An inverter's front cover has a status light in the shape of a broken square ring. Please design the piece that brings the light through the cover and closes its slots to IP65, outdoors for 15 years at -25 to 60 °C.

Datum is the ring's centre on the cover's flat inner face; x is to the right seen from the front. The cover is 3 mm thick there. The ring is 25 wide and 24 high, its top and bottom bowed by 1, with a stroke of 2.8, outer corners of 3.5 radius and inner corners of 1.5 radius. Two gaps, 2.8 wide and rising to the right at 28°, part it at (11.1, 3) and (-11.1, -3). The slots' inner edges are rounded to 1 mm.

The LED board's face lies 6 mm behind the datum. Bosses beside the ring leave 38 mm of width. Nothing may stand proud of the front. Volume: 60,000 a year.

Two separate slots have to be lit and sealed, so I join both light bars on one base: a single piece to place, and the bars can't shift against each other. It is injection moulded in UV-stabilised polycarbonate of flame class V0, which passes light and stands knocks. Without the stabiliser the bars would yellow and craze in the sun well before 15 years.

The bars are 3 mm high and end flush with the cover's front. They are 0.1 mm smaller than the slots all round, so they enter without forcing. A 1 mm blend at their roots follows the slots' rounded inner edges.

The base is 34 mm square and is bonded to the cover's inner face. Beside the ring it reaches (34 - 25) / 2 = 4.5 mm past the slots. Less the 1 mm rounding, that leaves at least 3.5 mm of flat glue face all round, and this is the seal. It also stays inside the 38 mm between the bosses.

At 2 mm thick the base leaves 4 mm for the LEDs in front of their board.

The part in build123d (millimetres):

```python
"""Status lens."""

from build123d import *

ROOT_BLEND = 1
WIDTH = 370
HEIGHT = 480
COVER_WALL = 3
LIGHT_WIDE = 25
LIGHT_HIGH = 24
LIGHT_STROKE = 2.8
LIGHT_CORNER = 3.5
LIGHT_BOW = 1
LIGHT_GAP, LIGHT_GAP_AT, LIGHT_GAP_SLANT = 2.8, 3, 28
LENS_BASE, LENS_THICK, LENS_PLAY = 34, 2, 0.1
DOWN = (Align.CENTER, Align.CENTER, Align.MAX)


def rooted(body, root, blend):
    """A body with a blend round its foot, where it stands on a plane."""
    with BuildPart() as stand:
        add(body)
        with Locations(root):
            Box(2 * WIDTH, 2 * HEIGHT, 1, align=DOWN)
        fillet(stand.edges().filter_by(lambda edge: edge.length < HEIGHT and abs(edge.center().Z - root.origin.Z) < 0.01), blend)
        split(bisect_by=root)
    return stand.part


def light_shape(less=0.0):
    """The status light: a bowed square ring, parted by two slanting gaps."""
    with BuildSketch() as ring:
        for inset, corner, mode in ((less, LIGHT_CORNER - less, Mode.ADD), (LIGHT_STROKE - less, 1.5 + less, Mode.SUBTRACT)):
            x, y = LIGHT_WIDE / 2 - inset, LIGHT_HIGH / 2 - inset
            with BuildSketch(mode=mode) as loop:
                with BuildLine():
                    for s in (1, -1):
                        ThreePointArc((s * x, s * (y - LIGHT_BOW)), (0, s * y), (-s * x, s * (y - LIGHT_BOW)))
                        Line((-s * x, s * (y - LIGHT_BOW)), (-s * x, -s * (y - LIGHT_BOW)))
                make_face()
                fillet(loop.vertices(), corner)
        with Locations(*[(s * (LIGHT_WIDE - LIGHT_STROKE) / 2, s * LIGHT_GAP_AT) for s in (-1, 1)]):
            Rectangle(3 * LIGHT_STROKE, LIGHT_GAP + 2 * less, rotation=LIGHT_GAP_SLANT, mode=Mode.SUBTRACT)
    return ring.sketch


def light_bars(less=0.0):
    """The light's two halves through the cover's wall, blended at the inside."""
    with BuildPart() as bars:
        extrude(light_shape(less), amount=COVER_WALL, dir=(0, 0, 1))
    return rooted(bars.part, Plane.XY, ROOT_BLEND)


with BuildPart() as lens:
    with BuildSketch():
        RectangleRounded(LENS_BASE, LENS_BASE, 5)
    extrude(amount=-LENS_THICK, taper=2)
    add(light_bars(LENS_PLAY))

result = lens.part
```
